The user's key goes into this piece, in the front of an enclosure door's handle. Heights count from the top face of the plastic carrier in which it turns.

The key is the 5 mm double-bar type of DIN 43668. Allow a 9.8 mm bore round a 5 mm pin, with a keyway 14 mm across and 2.9 mm wide, set at 45 degrees and 6 mm deep. The 14 and 2.9 mm rest on an estimate of the key's bits, so try them with a real key before the die is cut. The carrier has a 9.2 mm bore, opened to 11.4 mm over its top 2 mm, and a 9 x 1.5 O-ring seals there. A steel driver, 2 mm thick with a 6 mm square hole, begins 6.2 mm below the datum and is clamped on by an M3 screw from below.

The lever in front has an 18 mm hole, and its face is 8.2 mm above the datum. The key may bring 2.5 Nm. It is handled, splashed and in full view. 3,000 a year.

The key's socket, with its pin and cross slot, would be slow to machine, so I cast the piece in zinc and chrome plate it for looks and splashes. All socket walls have draft.

The head is 16.5 mm across, which leaves 0.75 mm all round in the lever's hole, and 8 mm high, so it ends about level with the lever's face. It rests on the carrier and stops the piece going through. A 9 mm shank runs 6.2 mm down to the driver and carries the O-ring.

The driver fits on a 5.8 mm square. In torsion that gives 2500 / (0.208 × 5.8³) = 62 MPa, a little more with the screw hole. The square is only 1.8 mm long, shorter than the driver is thick, so the M3 screw clamps the driver against the shank's end.

The M3 hole stops 2.2 mm below the socket's floor, so no water comes through.

The model, in build123d:

```python
"""Lock insert. z counts outward from the door's face; the carrier's top face, the brief's datum, is at z = 22."""

from build123d import *

DRAFT, FINE_DRAFT, ROOT_R, PLAY = 1, 0.6, 0.6, 0.2
INSERT_D = 16.5
INSERT_TOP = 30
KEYWAY_ANGLE = 45
PLATE_T = 2
KEY_PIN = 5
KEY_BORE = 9.8
KEY_BITS = (14, 2.9)
KEY_DEPTH = 6
SHANK_D = 9
SQUARE = 6
INSERT_SEAT = 22
ADAPTER_Z = 16
DRIVER_Z = ADAPTER_Z - PLAY - PLATE_T


def roots(part, z, way=1):
    """The inside corners at which walls rise (or hang) from the level z."""
    level = part.edges().filter_by(Plane.XY).filter_by_position(Axis.Z, z - 0.01, z + 0.01)
    return level.filter_by(lambda edge: part.distance_to(edge @ 0.5 + (0, 0, 0.3 * way)) < 0.2)


drilled = True

with BuildPart() as insert:
    with BuildSketch(Plane.XY.offset(INSERT_SEAT)):
        Circle(INSERT_D / 2)
    extrude(amount=INSERT_TOP - INSERT_SEAT, taper=DRAFT)
    fillet(insert.edges().group_by(Axis.Z)[-1], 0.6)
    with BuildSketch(Plane.YX.offset(-INSERT_TOP)):
        Circle(KEY_BORE / 2)
    extrude(amount=KEY_DEPTH, taper=2 * DRAFT, mode=Mode.SUBTRACT)
    with BuildSketch(Plane.YX.offset(-INSERT_TOP)):
        RectangleRounded(*KEY_BITS, 0.8, rotation=KEYWAY_ANGLE)
    extrude(amount=KEY_DEPTH, taper=2 * DRAFT, mode=Mode.SUBTRACT)
    with BuildSketch(Plane.XY.offset(INSERT_TOP - KEY_DEPTH)):
        Circle(KEY_PIN / 2)
    extrude(amount=KEY_DEPTH, taper=1.5 * DRAFT)
    with BuildSketch(Plane.YX.offset(-INSERT_SEAT)):
        Circle(SHANK_D / 2)
    extrude(amount=INSERT_SEAT - DRIVER_Z - PLATE_T, taper=FINE_DRAFT)
    with BuildSketch(Plane.YX.offset(-DRIVER_Z - PLATE_T)):
        RectangleRounded(SQUARE - PLAY, SQUARE - PLAY, 0.5)
    extrude(amount=PLATE_T - PLAY)
    fillet(roots(insert.part, INSERT_TOP - KEY_DEPTH) + roots(insert.part, INSERT_SEAT, -1), ROOT_R / 2)
    if drilled:
        with Locations(Plane.YX.offset(-DRIVER_Z)):
            Hole(3 / 2, 8)  # M3

result = insert.part
```
